Job: connect an extraction hose to the dusty room under the cover band of a clean-room air cylinder. Two per unit, 6,000 a year. Lengths run from the end cap's inner face; heights from the barrel's flat top, 31 mm wide.

- Suction hole: 5 mm, at 14 mm, in a steel band 16 mm wide and level with the top within 0.1 mm.
- The band's clamp must be covered: 12 x 5 mm, centred at 5.5 mm, 2.3 mm high.
- Threads in the barrel: two M3, 12.5 mm each side of the middle, at 15.7 mm, for M3 x 10 socket screws that need 7 mm of hold.
- Foam 1 mm thick seals against barrel and band; squeeze it by about a third.
- Hose elbow: G1/8 stud 7.5 mm long, on a sealing ring 15 mm across and 3 mm thick.
- The carriage may come to 19 mm.
- Load: suction and a light hose.

The load is slight, so the shape follows the air and the neighbours. I mill the block from 6061-T6 flat bar in two set-ups and anodise it: 31 x 18 x 8 mm, ending 0.5 mm short of the carriage's limit.

A hood 14 x 15 mm and 3 mm high is cut into the underside. It clears the clamp by 0.7 mm and joins the band's hole to the port. Above it 5 mm is left for the G1/8 thread; the stud fills 4.5 mm of that, about five turns, and stays clear of the clamp.

Round the hood a rebate 0.65 mm deep squeezes the foam by 35% on the barrel, while the block's sides sit metal to metal on the barrel. The band lies 0.1 mm lower, so there the squeeze is 25%: less than the third asked for. The rebate must become 0.6 mm deep, which gives 30% on the band and 40% on the barrel.

The screw heads stand in open corner recesses on a 3 mm foot, which leaves 7 mm of screw for the barrel. Both screws are at one end, so a hard pull on the hose can tip the block; the hose should hang slack.

The part in CadQuery (millimetres):

```python
"""Vacuum block. It leads the suction over the band's clamp to a hole in the outer band.

z = 0 is the barrel's flat top; y = 0 is the port's axis, 9.5 mm from the end cap's inner face, and y runs away from the cap.
ELBOW_Y and the 37.7 in BLOCK_SCREW are measured from the cap's outer face, 22 mm before its inner one.
"""

import cadquery as cq

G18 = 9.73
CLEAR = {2.5: 2.9, 3: 3.4, 4: 4.5, 5: 5.5}  # ISO 273 clearance holes
PLAY = 0.1
CAP_T = 22
TOP_W = 31
BLOCK_L, BLOCK_H, BLOCK_FOOT, BLOCK_SCREW = 18, 8, 3, (12.5, 37.7)
RECESS_W, RECESS_L, RECESS_R = 7, 6.5, 2.5
HOOD_W, HOOD_L, HOOD_H, HOOD_R = 14, 15, 3, 1.6  # room for the band's clamp
GASKET_W = 20
GASKET_ROOM = 0.65
ELBOW_Y = CAP_T + 0.5 + BLOCK_L / 2

recesses = (
    cq.Workplane("XY", origin=(0, 0, BLOCK_FOOT))
    .pushPoints([(TOP_W / 2, BLOCK_L / 2), (-TOP_W / 2, BLOCK_L / 2)])
    .rect(2 * RECESS_W, 2 * RECESS_L)
    .extrude(BLOCK_H)
    .edges("|Z")
    .fillet(RECESS_R)
)
hood = cq.Workplane("XY").rect(HOOD_W, HOOD_L).extrude(HOOD_H).edges("|Z").fillet(HOOD_R)
gasket = cq.Workplane("XY").rect(GASKET_W + 2 * PLAY, BLOCK_L).extrude(GASKET_ROOM)

screw_y = BLOCK_SCREW[1] - ELBOW_Y
block = (
    cq.Workplane("XY")
    .rect(TOP_W, BLOCK_L)
    .extrude(BLOCK_H)
    .cut(recesses)
    .cut(hood)
    .cut(gasket)
    .faces(">Z")
    .workplane(origin=(0, 0, 0))
    .hole(G18)
    .pushPoints([(-BLOCK_SCREW[0], screw_y), (BLOCK_SCREW[0], screw_y)])
    .hole(CLEAR[3])
)

result = block
```
